A folding stove leg needs a hinge under the floor of a round can of 0.6 mm sheet that holds a wood fire, three to a stove and 60,000 a year. With the hinge axis as datum, 58.5 mm from the can's centre, the floor's underside is 6.5 mm up and curves into the 65 mm radius wall with a 4 mm corner; it offers a 3.1 mm rivet hole 5.5 mm inward and a 2.7 mm hole 9.5 mm inward and 5.2 mm aside. The leg is 11.6 mm wide with a 0.8 mm washer gap each side, turns on a 3.9 mm pin whose last part is 3 mm, and when open leans out 42 degrees and pushes up along its own line with 71 N, through a lip 6.4 mm wide and 8.2 mm from the axis, which must be stopped there.

A U of 1 mm titanium does this in one stamping: a flat base under the floor and two ears bent down, 13.2 mm apart inside, which is the leg and both washer gaps. One ear has a 4 mm hole for the pin's full thickness, the other 3.1 mm for its end, so the pin's shoulder sets hard against the second ear and cannot squeeze the ears together.

A single rivet holds the base. A half-sheared peg, 2.5 mm across and 0.5 mm high, stands in the second floor hole and keeps the bracket from turning without poking through the 0.6 mm sheet.

The stop is a tongue 7.6 mm wide, bent up 42 degrees so that the lip meets it squarely. It lies on the can's corner, which backs it against the 71 N. Notches beside the tongue and ears keep the bends from tearing, and inside radii are 1.5 mm.

The part in FreeCAD (millimetres):

```python
"""Leg bracket."""

import FreeCAD as App
import Part
from FreeCAD import Vector
from math import radians, tan

LEG_T, CLEVIS_T = 0.8, 1.0  # legs, and leg brackets
CLEVIS_BEND = 1.5 * CLEVIS_T  # inside radius, as titanium wants it
RELIEF, RELIEF_DEPTH, RELIEF_R = 1.3, 0.6, 0.5  # notches beside the bends
RIVET_HOLE = 3.1
PIVOT_HOLE = 4
SPRING_GAP = 0.8
SPACER_L = 10
BOX_R = 65
BOX_CORNER = 4
FLOOR_Z = 35
OUTER_RING = 53
LEG_PIVOT_R, LEG_PIVOT_Z, LEG_SPLAY = 58.5, 28.5, 42
LEG_W = SPACER_L + 2 * LEG_T
EAR_R, EAR_GAP = 4.8, LEG_W + 2 * SPRING_GAP
HEADROOM = FLOOR_Z - CLEVIS_T - LEG_PIVOT_Z
TAIL, TAIL_W, BASE_CORNER = -13, 17.5, 1
PEG_D = 2.5
PEG_H = 0.5
PEG_AT = (-9.5, -5.2)
BASE_FLAT = EAR_GAP - 2 * CLEVIS_BEND
TONGUE_W = BASE_FLAT - 2 * RELIEF
TONGUE_FLAT = 1.5
TONGUE_ROOT = BOX_R - BOX_CORNER - LEG_PIVOT_R + (BOX_CORNER - CLEVIS_BEND) * tan(radians(LEG_SPLAY / 2))


def polygon_face(points):
    return Part.Face(Part.makePolygon(points + points[:1]))


def upright_edges(shape):
    return [e for e in shape.Edges if e.BoundBox.ZLength > CLEVIS_T / 2]


def bracket_base():
    spine, wide, root, step = BASE_FLAT / 2 - RELIEF_DEPTH, TAIL_W / 2, BASE_FLAT / 2, -EAR_R - RELIEF
    slit = TONGUE_ROOT - RELIEF_DEPTH
    side = [(TAIL, wide), (step, wide), (step, spine), (-EAR_R, spine), (-EAR_R, root),
            (slit, root), (slit, TONGUE_W / 2), (TONGUE_ROOT, TONGUE_W / 2)]
    outline = [(x, -y) for x, y in side] + side[::-1]
    base = polygon_face([Vector(x, y, HEADROOM) for x, y in outline]).extrude(Vector(0, 0, CLEVIS_T))
    corners = [e for e in upright_edges(base) if abs(e.CenterOfMass.y) > wide - 0.01]
    base = base.makeFillet(BASE_CORNER, corners)
    notches = [e for e in upright_edges(base)
               if abs(e.CenterOfMass.y) < root - 0.01 and e.CenterOfMass.x < slit + 0.01]
    base = base.makeFillet(RELIEF_R, notches)
    return base.cut(Part.makeCylinder(RIVET_HOLE / 2, CLEVIS_T, Vector(OUTER_RING - LEG_PIVOT_R, 0, HEADROOM)))


def bracket_ear(side, hole):
    y, top = -side * EAR_GAP / 2, HEADROOM - CLEVIS_BEND
    straight = Part.makePolygon([
        Vector(-EAR_R, y, 0), Vector(-EAR_R, y, top), Vector(EAR_R, y, top), Vector(EAR_R, y, 0)
    ])
    tip = Part.Arc(Vector(EAR_R, y, 0), Vector(0, y, -EAR_R), Vector(-EAR_R, y, 0)).toShape()
    ear = Part.Face(Part.Wire(straight.Edges + [tip])).extrude(Vector(0, -side * CLEVIS_T, 0))
    return ear.cut(Part.makeCylinder(hole / 2, CLEVIS_T, Vector(0, y, 0), Vector(0, -side, 0)))


bend_axis = Vector(0, BASE_FLAT / 2, HEADROOM - CLEVIS_BEND)
bend = polygon_face([
    Vector(-EAR_R, BASE_FLAT / 2, HEADROOM),
    Vector(-EAR_R, BASE_FLAT / 2, HEADROOM + CLEVIS_T),
    Vector(EAR_R, BASE_FLAT / 2, HEADROOM + CLEVIS_T),
    Vector(EAR_R, BASE_FLAT / 2, HEADROOM),
]).revolve(bend_axis, Vector(-1, 0, 0), 90)
bends = [bend, bend.mirror(Vector(0, 0, 0), Vector(0, 1, 0))]

# stop tongue
tongue_axis = Vector(TONGUE_ROOT, 0, HEADROOM + CLEVIS_T + CLEVIS_BEND)
tongue_bend = polygon_face([
    Vector(TONGUE_ROOT, -TONGUE_W / 2, HEADROOM),
    Vector(TONGUE_ROOT, TONGUE_W / 2, HEADROOM),
    Vector(TONGUE_ROOT, TONGUE_W / 2, HEADROOM + CLEVIS_T),
    Vector(TONGUE_ROOT, -TONGUE_W / 2, HEADROOM + CLEVIS_T),
]).revolve(tongue_axis, Vector(0, -1, 0), LEG_SPLAY)
tongue_flat = Part.makeBox(
    TONGUE_FLAT, TONGUE_W, CLEVIS_T, Vector(TONGUE_ROOT, -TONGUE_W / 2, HEADROOM)
).rotated(tongue_axis, Vector(0, -1, 0), LEG_SPLAY)

# the rivet's shoulder passes one ear and butts on the other
ears = [bracket_ear(side, hole) for side, hole in ((1, RIVET_HOLE), (-1, PIVOT_HOLE))]

# peg above, pit below
peg = Part.makeCylinder(PEG_D / 2, PEG_H, Vector(*PEG_AT, HEADROOM + CLEVIS_T))
pit = Part.makeCylinder(PEG_D / 2, PEG_H, Vector(*PEG_AT, HEADROOM))

bracket = bracket_base().multiFuse(bends + [tongue_bend, tongue_flat] + ears + [peg])
result = bracket.cut(pit).removeSplitter()
Part.show(result)
```
